This part carries torque between a keyed shaft and a rubber cross in a pump coupling; 100,000 are needed a year. Take the shaft end as datum, with the key at 0 degrees. The shaft is 12.7 mm, a clearance fit, with a 3.175 mm square key sunk halfway. The cross has four legs 8.0 mm wide at 45, 135, 225 and 315 degrees, 10.7 mm thick, starting 0.5 to 1.0 mm beyond the datum, 26.4 mm across, on a 13.4 mm core. An identical part faces this one, turned a quarter turn, its inner face 12.2 mm away and closing to 11.7 mm. At 3 N m, two opposite legs each push back with 176 N, 8.5 mm from the axis. Stay within 30 mm diameter and 18 mm behind the datum. It must lock to shaft and key with a hexagon key, nothing proud, and resist rust in an unheated store.

Two of the four spaces between the legs belong to the facing part, so this one gets two jaws, at 90 and 270 degrees, clear of the keyway. Openings of 8.2 mm give each leg 0.1 mm a side. The jaws are 11 mm high, leaving 0.7 mm at the tips when the gap closes, and start at 14 mm diameter to clear the core.

At 100,000 a year I press and sinter steel powder, which forms the parallel flanks without draft. The jaw roots get 0.3 mm fillets against cracking. Bevels 0.8 mm high on the tips lead the legs in.

The body is 27 mm across and 15.9 mm long. That leaves 5.4 mm of wall over the keyway for an M4 set screw sunk below the surface; a second, 90 degrees round, bears on the shaft. Pressing cannot form these cross holes or the shallow band they sit on, so they are machined afterwards. Steam treatment and oil hold off rust.

CAD program (CadQuery, mm):

```python
"""Hub. Outer end on z = 0, shaft end (the brief's datum) at z = 15.9, jaws up, keyway toward +x."""

import cadquery as cq

INCH = 25.4
HUB_D = 27
HUB_L = 15.9
END_FACE_D = 23.5
END_FACE_H = 0.15
EDGE_R = 1.5
BAND_W = 3.4
BAND_DEPTH = 0.2
BORE_D = INCH / 2  # AGMA 9002 clearance bore for a 1/2 inch shaft
BORE_CHAMFER = 0.25
KEY_W = INCH / 8
KEYWAY_W = 3.2  # ASME B17.1 keyway for a 1/8 inch square key, in the middle of its tolerance
KEY_TOP = BORE_D / 2 + KEY_W / 2
KEY_CORNER_R = 0.2  # clears a key with sharp edges
JAWS = 2
JAW_H = 11
JAW_INNER_D = 14
JAW_ROOT_R = 0.3  # keeps the pressed jaw from cracking
OPENING_W = 8.2
LEAD_IN_H = 0.8
LEAD_IN_W = 0.5
SCREW_D = 4
COUNTERSINK_D = 4.5
SCREW_Z = 7
SCREW_ANGLES = (0, 90)  # over the key, on the shaft
LEGS = 2 * JAWS
LEG_ANGLE = 180 / LEGS
HUB_H = HUB_L + JAW_H


def turned(body, angle):
    """The body turned about the hub's axis."""
    return body.rotate((0, 0, 0), (0, 0, 1), angle)


def cut_jaw_spaces(body):
    """Cut the room between a hub's jaws: openings for the legs, and sectors for the other hub's jaws."""
    flank, shoulder = OPENING_W / 2, HUB_H - LEAD_IN_H
    opening = (
        cq.Workplane("YZ")
        .polyline([
            (-flank, HUB_L), (flank, HUB_L), (flank, shoulder), (flank + LEAD_IN_W, HUB_H),
            (-flank - LEAD_IN_W, HUB_H), (-flank, shoulder),
        ])
        .close()
        .extrude(HUB_D, both=True)
        .faces("<Z").edges("|X").fillet(JAW_ROOT_R)
    )
    sector = (
        cq.Workplane("XY", origin=(0, 0, HUB_L))
        .rect(HUB_D, HUB_D, centered=False)
        .extrude(JAW_H)
    )
    for i in range(JAWS):
        body = body.cut(turned(sector, i * 360 / JAWS - LEG_ANGLE))
    for angle in (LEG_ANGLE, -LEG_ANGLE):
        body = body.cut(turned(opening, angle))
    return body


band_r = HUB_D / 2 - BAND_DEPTH
hub = (
    cq.Workplane("XZ")
    .moveTo(BORE_D / 2 + BORE_CHAMFER, 0)
    .lineTo(END_FACE_D / 2, 0)
    .lineTo(END_FACE_D / 2, END_FACE_H)
    .lineTo(HUB_D / 2 - EDGE_R, END_FACE_H)
    .tangentArcPoint((EDGE_R, EDGE_R))
    .lineTo(HUB_D / 2, SCREW_Z - BAND_W / 2)
    .lineTo(band_r, SCREW_Z - BAND_W / 2)
    .lineTo(band_r, SCREW_Z + BAND_W / 2)
    .lineTo(HUB_D / 2, SCREW_Z + BAND_W / 2)
    .lineTo(HUB_D / 2, HUB_H - EDGE_R)
    .tangentArcPoint((-EDGE_R, EDGE_R))
    .lineTo(JAW_INNER_D / 2, HUB_H)
    .lineTo(JAW_INNER_D / 2, HUB_L)
    .lineTo(BORE_D / 2 + BORE_CHAMFER, HUB_L)
    .lineTo(BORE_D / 2, HUB_L - BORE_CHAMFER)
    .lineTo(BORE_D / 2, BORE_CHAMFER)
    .close()
    .revolve(360, (0, 0, 0), (0, 1, 0))
)
hub = cut_jaw_spaces(hub)

# Keyway
keyway = (
    cq.Workplane("XY")
    .box(KEY_TOP, KEYWAY_W, HUB_L, centered=(False, True, False))
    .edges("|Z").fillet(KEY_CORNER_R)
)
hub = hub.cut(keyway)

# Tapped holes, ISO metric coarse
screw_hole = (
    cq.Workplane("XZ", origin=(0, 0, SCREW_Z))
    .polyline([
        (0, 0), (0, SCREW_D / 2), (band_r - (COUNTERSINK_D - SCREW_D) / 2, SCREW_D / 2),
        (band_r, COUNTERSINK_D / 2), (HUB_D, COUNTERSINK_D / 2), (HUB_D, 0),
    ])
    .close()
    .revolve(360, (0, 0, 0), (1, 0, 0))
)
for angle in SCREW_ANGLES:
    hub = hub.cut(turned(screw_hole, angle))

result = hub
```
